Pin play lengthens the lower chain strand of a small forklift by about 1.8 mm. This end piece takes up the slack and holds the strand to a fixed tower.

From the chain pin, in mm:

- Last link: below the piece, 9 wide, with ears 3.4 apart and 2.75 in radius. They hold a 2 mm pin, which pulls on this piece.
- At full lift the mast's rounded foot moves the pin up to 0.4 toward the mast.
- Mast face: 2.75 in front.
- Tower groove: upright, 6.5 wide, from 3.25 to 7.05 behind.
- Clamp screw: M2 × 6 from behind, 4.2 above the pin, with 4 left to enter this piece. It can be set 3.5 upward.
- Downward pull up to 12 N.

50 a year are needed, for indoor use.

The link already holds the pin, so this end is a tongue, 3.1 mm wide, that fits between the ears with 0.15 mm a side. Its eye is a slot, 2.6 mm high and 3.0 mm long toward the mast. The extra 0.4 mm lets the pin follow the mast's foot instead of bending the piece.

The slot costs material. Walls of 1.15 and 0.75 mm remain beside it, so 12 N gives 12 / (1.9 × 3.1) = 2.0 MPa, which PLA carries easily along its layers. For that reason it is filament printed solid with the lug up, on supports.

Above the eye the body widens to 9 mm, and a 6 mm lug runs back to the groove's floor. It can slide but not turn while the strand is tightened. The clamp screw cuts its thread in a 1.6 mm pilot, 4.5 mm deep.

The model, in OpenSCAD:

```openscad
// Tensioner. The origin is on the chain pin's axis. It is drawn upside down: -z is up, and +y faces the mast.

$fn = 96;
eps = 0.01;

PLAY = 0.25;  // sliding faces, a side
LEAD_IN = 0.4;
PILOT_D = 1.6;
MAST_Y = -56;  // this, CHAIN_REAR and END_LUG_Y are places along the forklift's own y, which runs from mast to tower
LANE = 6.5;
LINK_W = 9;
TONGUE_W = 3.1;
EAR_R = 2.75;
TONGUE_R = 2.45;
WAIST = 0.8;
HORN = 1.9;
CHAIN_EYE = 2.6;
TENSIONER_FLOAT = 0.4;
END_L = 7.2;
END_LUG_W = 6;
END_LUG_Z = 0.8;
END_LUG_Y = -39.7;
END_SCREW_Z = 4.2;
END_PILOT = 4.5;
SIDES = [-1, 1];

CHAIN_REAR = MAST_Y + LANE + EAR_R;

// A profile drawn in y and z, extruded from x0 to x1.
module across(x0, x1) {
    translate([x0, 0, 0])
        rotate([90, 0, 90])
            linear_extrude(x1 - x0)
                children();
}

// A rectangle between four sides.
module rect(x0, x1, y0, y1) {
    translate([x0, y0])
        square([x1 - x0, y1 - y0]);
}

// What a neighbour's knuckle sweeps round the pin; the neighbour lies toward +z.
module knuckle_room() {
    swing = EAR_R + PLAY;
    circle(swing);
    translate([0, swing - HORN])
        square([4 * swing, 2 * swing], center = true);
    translate([swing, 0])
        square(2 * swing, center = true);
}

// Half a link from its pin at the origin along -z, with the lug that is clamped to the tower.
module chain_end() {
    back = CHAIN_REAR - END_LUG_Y;
    relief = EAR_R - WAIST;
    difference() {
        union() {
            across(-LINK_W / 2, LINK_W / 2) {
                circle(TONGUE_R);
                rect(-TONGUE_R, relief, -END_L, 0);
            }
            across(-END_LUG_W / 2, END_LUG_W / 2) {
                rect(back, -EAR_R - PLAY, -END_L, -END_LUG_Z);
                rect(back, 0, -END_L, -HORN - LEAD_IN);
            }
        }
        translate([0, back - eps, -END_SCREW_Z])
            rotate([-90, 0, 0])
                cylinder(d = PILOT_D, h = END_PILOT + eps);
    }
}

difference() {
    chain_end();
    across(-LINK_W, LINK_W)
        hull()
            for (y = [0, TENSIONER_FLOAT])  // at full lift the pin follows the mast's nose
                translate([y, 0])
                    circle(d = CHAIN_EYE);
    for (s = SIDES)
        scale([s, 1, 1])
            across(TONGUE_W / 2, TONGUE_W / 2 + LINK_W)
                knuckle_room();
}
```
